The underside of a round indoor robot needs closing between its wheels. From the base's centre, y backwards, heights from the floor: eight M4 spacers end at 29 mm, at (±140, −208), (±215, ±105) and (±45, 220). The base cover's rim above, 3 mm thick, is 586 mm across at 45; at the back it runs out to a flat 190 mm wide at y = 297. Swivel castors at (±84, −202) and (±165, 143) sweep a 44 mm radius. Drive wheels, 140 × 44 mm, stand at x = ±200 and move 9 mm up and down. Fixed castors at ±248 are 50 mm across and 27 wide over their axles. A light strip, 530 to 550 mm in diameter, sticks underneath, its lead at (40, −267). Five sensor beams, 24 mm wide and 6 high, leave at 0, ±45 and ±152 degrees from the front, 44 mm up, and dip 25 degrees. At 500 a year, it meets grit and wet mops.

This is a shallow pan nearly 580 mm across that carries only itself and a light strip. At 500 a year I vacuum form it in 3 mm ABS, rout the openings, drill and paint it. The wall leans 10 degrees to leave the tool.

The floor's outside lies at 26 mm, so its inside meets the spacers at 29. The outer edge has a 14 mm radius, which leaves the floor flat out to a radius of 275 mm, just enough for the light strip.

Each swivel castor gets a 46 mm radius hole, 2 mm beyond its sweep; these holes stop short of the strip. The wheel slots are 58 × 140 mm, 7 mm clear on each side, and run into the fixed castors' openings. The rim ends at 44.4 mm, a 0.6 mm gap under the base cover. Five notches, 32 mm wide, cut it down to 38.5 mm so that the beams pass.

Under the cover's flat back a round rim would leave a gap 4 mm wide in the middle and 16 mm toward the corners, open to grit and mops. So the sheet turns outward there into a level lip, 3 mm thick and flush with the top of the rim. It is routed to a flat 184 mm wide at y = 294, just inside the cover's wall.

The model, in OpenSCAD:

```openscad
// Apron. The shallow pan under the chassis, which carries the lamps.

$fn = 96;
RIM_FN = 360;
eps = 0.01;

WALL = 3;
SEAM = 0.6;
APRON_Z = 26;
RING_Z = 45;
APRON_R = 290;
DOCK_W = 190;  // the base cover's flat back
DOCK_Y = 297;
SLIT_ANGLES = [-45, 0, 45];
SLIT_W = 32;
REAR_SLIT_ANGLES = [-152, 152];
CLIFF_SILL = 38.5;
LAMP_LEAD = [40, -267];
TRACK = 400;
WHEEL_D = 140;
TYRE_W = 44;
CASTERS = [for (p = [[84, -202], [165, 143]], s = [1, -1]) [s * p[0], p[1]]];
CASTER_D = 50;
SIDE_CASTER_X = 248;
SIDE_CASTER_PLATE = [30, 76];
CASTER_SWEEP = 46;
APRON_SPACERS = [for (p = [[140, -208], [215, -105], [215, 105], [45, 220]], s = [1, -1]) [s * p[0], p[1]]];
CLEAR_M4 = 4.5;  // ISO 273, medium

CLIFF_ANGLES = concat(SLIT_ANGLES, REAR_SLIT_ANGLES);

module rounded_rectangle(w, h, r) {
    offset(r = r) square([w - 2 * r, h - 2 * r], center = true);
}

module apron_openings() {
    for (p = CASTERS)
        translate(p) circle(CASTER_SWEEP);
    for (s = [1, -1])
        translate([s * TRACK / 2, 0]) rounded_rectangle(TYRE_W + 14, WHEEL_D, 8);
    for (a = [0, 180])
        rotate(a)
            translate([SIDE_CASTER_X + SIDE_CASTER_PLATE[0] / 2 - TYRE_W / 2, 0])
                rounded_rectangle(TYRE_W, CASTER_D + 8, 6);
}

// A drafted disc with a rounded bottom edge; its radius is nominal at RING_Z.
module apron_body(top, wall = 0) {
    draft = 10;
    steps = 24;
    r = 14 - wall;
    bottom = APRON_Z + wall;
    bottom_r = APRON_R - wall - (RING_Z - bottom) * tan(draft);
    arc_x = bottom_r - r * tan((90 - draft) / 2);
    rotate_extrude($fn = RIM_FN)
        polygon(concat(
            [[0, bottom]],
            [for (i = [0 : steps])
                let (a = -90 + (90 - draft) * i / steps)
                [arc_x + r * cos(a), bottom + r + r * sin(a)]],
            [[APRON_R - wall + (top - RING_Z) * tan(draft), top], [0, top]]
        ));
}

// the rim runs out under the base cover's flat back
module lip() {
    offset(r = 9) offset(delta = -9)
        offset(r = -12) offset(delta = 12)
            union() {
                circle(APRON_R - WALL / 2, $fn = RIM_FN);  // ends within the wall
                translate([-DOCK_W / 2 + WALL, 0])
                    square([DOCK_W - 2 * WALL, DOCK_Y - WALL]);
            }
}

difference() {
    union() {
        apron_body(RING_Z - SEAM);
        translate([0, 0, RING_Z - SEAM])
            mirror([0, 0, 1])
                linear_extrude(WALL) lip();
    }
    apron_body(RING_Z + eps, WALL);

    linear_extrude(APRON_Z + 2 * WALL) {
        apron_openings();
        for (p = concat(APRON_SPACERS, [LAMP_LEAD]))
            translate(p) circle(d = CLEAR_M4);
    }

    for (angle = CLIFF_ANGLES)
        rotate(angle)
            translate([0, -APRON_R, RING_Z])
                cube([SLIT_W, 20, 2 * (RING_Z - CLIFF_SILL)], center = true);
}
```
